- Carries the stepper of a horizontal belt axis, and the axis's home switch, at the end of an aluminium beam.
- Datum: the motor's shaft axis at its flange; x runs along the beam toward the far pulley. The motor hangs below its flange, shaft up: NEMA 17, 42.3 mm square, 22 mm pilot, four M3 on a 31 mm square.
- The beam's front face is 29 mm behind the axis and begins at x = 15. Its 6 mm slots lie 17 and 37 mm below the flange.
- The belt runs 18.5 mm above the flange and pulls with up to 60 N toward +x.
- The home switch stands 4 mm above the flange, centred at x = 54 and 23 mm in front of the axis. Its two holes are 19 mm apart, across the beam.
- A moving plate passes 6 mm above the flange, from x = 45 on and from 24 mm behind the axis. Its carriages hang under it, from x = 45 on and from 25.5 mm behind the axis, down to 4 mm below the flange.
- A stop stands on the beam from x = 20 to 42, its front face 29.5 mm behind the axis. The deck lies 47 mm below the flange.
- The motor may reach 60 °C. Five a year.

One printed piece can join motor, beam and switch in their odd positions, and five a year justify no tool. PETG tolerates a 60 °C motor, though with little margin, so the motor's current at rest should be low.

A 4 mm plate lies on the flange, so its top stays 2 mm lower than the moving plate. It meets a 7 mm wall against the beam, and a 4 mm rib braces the two. The wall ends at x = 42, 3 mm short of the carriages, and 2 mm above the deck. Two M5 screws enter the beam's slots, and a 12 mm key in the upper slot keeps the mount square.

The belt pulls 29 mm in front of the beam. The wall tips about its inner edge, 10 mm from the screws: 60 x 29 / 10 = 174 N, shared by both.

Under the switch the plate is thickened to 8 mm, so that tapping screws hold. The piece is printed with the plate's top on the bed; everything else then grows upward from it.

The model, in FreeCAD:

```python
"""Shuttle motor mount. Origin: the motor's axis on its flange."""

import FreeCAD as App
import Part
from FreeCAD import Vector

UP = Vector(0, 0, 1)
DOWN = Vector(0, 0, -1)
RIGHT = Vector(1, 0, 0)
FRONT = Vector(0, -1, 0)
BACK = Vector(0, 1, 0)
SIDES = (-1, 1)
CLEAR = {3: 3.4, 4: 4.5, 5: 5.5}  # clearance holes, ISO 273 medium
PILOT = {2.9: 2.4, 3.5: 2.8}  # pilot holes of tapping screws
LEAD_IN = 0.5
CELL = 20
BOLTED_T = 7
KEY_W = 6
KEY_H = 1.3
NEMA_W = 42.3
NEMA_PITCH = 31
NEMA_PILOT = 22
PULLEY_TEETH = 20
BELT_PITCH = 2
PHOTO_L = 25.4
PHOTO_W = 7
PHOTO_PITCH = 19
BEAM_Y = 130
BEAM_L = 500
X_BELT_L, X_BELT_Y, X_MOTOR_Z, X_MOUNT_T, X_MOUNT_BOLT, X_MOUNT_IN = 1100, 91, 47, 4, 233, 223
X_PULLEY_X = (X_BELT_L - PULLEY_TEETH * BELT_PITCH) / 4
X_HOME_AT = (-211, 68)


def prism(points, extent):
    return Part.Face(Part.makePolygon(points + points[:1])).extrude(extent)


def block(xs, ys, zs):
    return Part.makeBox(xs[1] - xs[0], ys[1] - ys[0], zs[1] - zs[0], Vector(xs[0], ys[0], zs[0]))


def drill(d, depth, way, *starts):
    return [Part.makeCylinder(d / 2, depth, Vector(*start), way) for start in starts]


def lead_in(d, way, *starts):
    """Chamfers the mouths of holes."""
    return [Part.makeCone(d / 2 + LEAD_IN, d / 2, LEAD_IN, Vector(*start), way) for start in starts]


def about(size, middle=0):
    return middle - size / 2, middle + size / 2


def grid(across, along, x=0, y=0):
    return [(x + i * across / 2, y + j * along / 2) for i in SIDES for j in SIDES]


def motor_seat(x, y, z, thick):
    """NEMA 17 face: pilot bore and four M3 holes, upward from z."""
    return (drill(NEMA_PILOT + 0.3, thick, UP, (x, y, z))
            + lead_in(NEMA_PILOT + 0.3, UP, (x, y, z))
            + drill(CLEAR[3], thick, UP, *[(u, v, z) for u, v in grid(NEMA_PITCH, NEMA_PITCH, x, y)]))


def slot_key(length, middle, way, along):
    """A key with sloping flanks that locates and clocks a piece in a profile's slot."""
    across = way.cross(along)
    start = Vector(*middle) - along * (length / 2)
    profile = [(-KEY_W / 2, 0), (KEY_W / 2, 0), (KEY_W / 2 - KEY_H, KEY_H), (KEY_H - KEY_W / 2, KEY_H)]
    return prism([start + across * u + way * v for u, v in profile], along * length)


wall, inner = BEAM_Y - CELL / 2 - X_BELT_Y, X_PULLEY_X - X_MOUNT_IN
half, sensor = NEMA_W / 2 + 1, (X_HOME_AT[0] + X_PULLEY_X, X_HOME_AT[1] - X_BELT_Y)

plan = [(-half, wall), (-half, -half), (half, -half), (sensor[0] - 8, sensor[1] - 15), (sensor[0] + 8, sensor[1] - 15), (sensor[0] + 8, sensor[1] + 15),
        (inner, wall - BOLTED_T), (inner, wall)]
plate = prism([Vector(x, y, 0) for x, y in plan], UP * X_MOUNT_T)
corners = [e for e in plate.Edges if e.BoundBox.ZLength > X_MOUNT_T / 2 and e.CenterOfMass.y < 0]
plate = plate.makeFillet(3, corners)

back = [(-half, 0), (X_PULLEY_X - BEAM_L / 2, 2 - X_MOTOR_Z), (inner, 2 - X_MOTOR_Z), (inner, 0)]
back = prism([Vector(x, wall, z) for x, z in back], FRONT * BOLTED_T)

rib = [(-half + 3, 0), (wall - BOLTED_T, 2 - X_MOTOR_Z), (wall - BOLTED_T, 0)]
rib = prism([Vector(half, y, z) for y, z in rib], RIGHT * X_MOUNT_T)

pad = block(about(PHOTO_W + 2, sensor[0]), about(PHOTO_L + 2, sensor[1]), (-X_MOUNT_T, 0))
key = slot_key(12, (X_PULLEY_X - BEAM_L / 2 + 6, wall, 1.5 * CELL - X_MOTOR_Z), BACK, RIGHT)
mount = plate.multiFuse([back, rib, pad, key]).removeSplitter()

holes = motor_seat(0, 0, 0, X_MOUNT_T)
holes += drill(PILOT[2.9], 2 * X_MOUNT_T, DOWN, *[(sensor[0], y, X_MOUNT_T) for y in about(PHOTO_PITCH, sensor[1])])
holes += drill(CLEAR[5], BOLTED_T, FRONT, *[(X_PULLEY_X - X_MOUNT_BOLT, wall, z - X_MOTOR_Z) for z in about(CELL, CELL)])
for hole in holes:
    mount = mount.cut(hole)

result = mount.removeSplitter()
Part.show(result)
```
